The robot speaks through a loudspeaker on each side of its head; this housing is for the left one. It is in plain view and gets knocked by bags. Make 20 a year.

It sits on an upright body of about 316 radius with a 3 mm wall, 981 above the floor and 57 degrees round from the front. Call that point on the skin the datum. The wall has a 24 mm hole there, and two 4 mm holes 78 above and below it for tapping screws 3.5 x 13 from inside.

The speaker stands upright: flange 126 x 34 x 1, basket 96 x 28 and 6 deep, magnet 22 in diameter reaching 20 behind the flange. It is held from the front by two 2.9 tapping screws 112 apart. A perforated grille, 139 x 41 x 1 with round ends, is bonded in front of it and must not touch the screws' heads.

Its back has to fit a curved body and its front has to hold a speaker and a grille. For 20 pieces I print that in nylon rather than pay for a mould.

Outside it is an upright slot shape, 188 x 96, standing 21 mm off the skin, with its rim rounded by 15 mm so that bags slide off. The grille lies in a recess 140 x 42, 6.5 mm below the crown, out of the way of knocks.

The speaker's seat is 4 mm deeper than the grille's. That leaves 3 mm over the flange, enough for the screws' heads. An opening of 98 x 29 passes the basket, and the magnet dips into the hole in the wall. The ends stay solid, so the fixing screws bite over 10 mm.

On each side of the speaker a pocket, 104 x 21, hollows the part from behind and leaves a side wall of 3 mm. The pockets' tops are rounded by 7 mm to follow the rim outside.

The part in CadQuery (millimetres):

```python
"""Left ear, in its place on the robot: the origin lies on the floor at the body's axis, z is up, the front faces -y and the left side +x.
The blank is drawn from the datum on the skin, with y up and z outward, and then moved there."""

import math
import cadquery as cq

BARREL = [(100, 371, 418, 2.45), (230, 373, 418, 2.42), (360, 365, 415, 2.33), (490, 343, 394, 2.21), (620, 325, 365, 2.1),
          (750, 319, 343, 2.05), (880, 317, 329, 2.03), (1010, 314, 317, 2), (1140, 312, 312, 2), (1270, 312, 312, 2)]
WALL = 3.0                      # barrel, as formed
SEAM_DRAFT = 1.5                # degrees, where the halves meet
EAR_AZIMUTH, EAR_Z, EAR_W, EAR_H, EAR_OUT, EAR_SLOT = 57, 981, 96, 188, 21, 42
SNUG = 0.05
PILOT = 2.8                     # for 3.5 tapping screws
SIDES = (1, -1)


def outward(azimuth):
    """Level direction, in degrees from straight ahead toward the left side."""
    a = math.radians(azimuth)
    return cq.Vector(math.sin(a), -math.cos(a), 0)


def oval(a, b, n, azimuth):
    d = outward(azimuth)
    return d * (abs(d.x / a) ** n + abs(d.y / b) ** n) ** (-1 / n)


def half_oval(z, a, b, n, da, db, run_out=15):
    """The front half of a level section, da and db inside its line, run out with draft past the middle."""
    bulge = 2 ** (0.5 - 1 / n)
    a, b, n = a - da, b - db, 1 / (0.5 - math.log2(((a + b) * bulge - da - db) / (a + b - da - db)))
    steps = [0, *range(2, 17), 18]
    points = [oval(a, b, n, k * 10 - 90) + cq.Vector(0, 0, z) for k in steps]
    ends = [cq.Vector(math.tan(math.radians(SEAM_DRAFT)), s, 0) * (a * math.pi / 18) for s in (-1, 1)]
    bow = cq.Edge.makeSpline(points, tangents=ends, parameters=steps, scale=False)
    back = [points[-1], cq.Vector(a + 1, run_out, z), cq.Vector(-a - 1, run_out, z), points[0]]
    return cq.Wire.assembleEdges([bow, *(cq.Edge.makeLine(p, q) for p, q in zip(back, back[1:]))])


def barrel(inset=0):
    """The front half of the body, so far inside its skin."""
    sections = []
    for k, (z, a, b, n) in enumerate(BARREL):
        low, high = BARREL[max(k - 1, 0)], BARREL[min(k + 1, len(BARREL) - 1)]
        da, db = (inset * math.hypot(1, (high[i] - low[i]) / (high[0] - low[0])) for i in (1, 2))
        sections.append(half_oval(z, a, b, n, da, db))
    return cq.Solid.makeLoft(sections)


def on_skin(body, start, along):
    """The place where a line from inside meets the skin, its z axis pointing out."""
    inside = cq.Edge.makeLine(start, start + along * 500).intersect(body).Edges()
    point = max((p for e in inside for p in (e.startPoint(), e.endPoint())), key=lambda p: p.dot(along))
    skin = max(body.Faces(), key=lambda f: f.Area())
    normal = skin.normalAt(point)
    normal = normal * math.copysign(1, normal.dot(along))
    return cq.Plane(origin=point, xDir=cq.Vector(0, 0, 1).cross(normal), normal=normal)


EAR = on_skin(barrel(), cq.Vector(0, 0, EAR_Z), outward(EAR_AZIMUTH))


def behind(place, points):
    """Places on the barrel's inner face that lie behind these points of a fitting."""
    inner = barrel(WALL)
    return [on_skin(inner, place.toWorldCoords((x, y, -150)), place.zDir) for x, y in points]


EAR_SCREWS = behind(EAR, [(0, s * (EAR_H / 2 - 16)) for s in SIDES])
GRILLE = (EAR_H - EAR_W + EAR_SLOT + 6, EAR_SLOT)
GRILLE_UP, SPEAKER_UP, SPEAKER_HOLES = 13.5, 9.5, 112
EAR_POCKET, EAR_POCKET_R, EAR_WALL = (104, 21), 7, 3        # a hollow on each side of the speaker


def slot(z, length, width, height):
    """An upright slot, extruded from z."""
    return cq.Workplane("XY", origin=(0, 0, z)).slot2D(length, width, 90).extrude(height)


def make_left_ear():
    pockets = (
        cq.Workplane("XY", origin=(0, 0, GRILLE_UP - 30))
        .pushPoints([(s * (EAR_W - 2 * EAR_WALL - EAR_POCKET[1]) / 2, 0) for s in SIDES])
        .slot2D(*EAR_POCKET, 90)
        .extrude(30)
        .faces(">Z").edges().fillet(EAR_POCKET_R)     # keeps the wall at about 3 mm or more under the rounded rim
    )
    speaker_holes = (
        cq.Workplane("XY")
        .pushPoints([(0, s * SPEAKER_HOLES / 2) for s in SIDES])
        .circle(2.3 / 2)
        .extrude(30, both=True)
    )
    blank = (
        slot(-10, EAR_H, EAR_W, EAR_OUT + 10)
        .faces(">Z").edges().fillet(15)
        .cut(slot(GRILLE_UP, *GRILLE, 20))
        .faces(">Z").wires(cq.selectors.LengthNthSelector(0)).edges().fillet(7)
        .cut(slot(SPEAKER_UP, GRILLE[0] - 6, EAR_SLOT - 6, 10))     # speaker seat
        .cut(slot(GRILLE_UP - 30, 98, 29, 30))
        .cut(pockets)
        .cut(speaker_holes)
    )
    ear = cq.Workplane(obj=blank.val().moved(EAR.location)).cut(barrel(-SNUG))
    for place in EAR_SCREWS:
        ear = ear.cut(cq.Workplane(place).circle(PILOT / 2).extrude(14, both=True))
    return ear


result = make_left_ear()
```
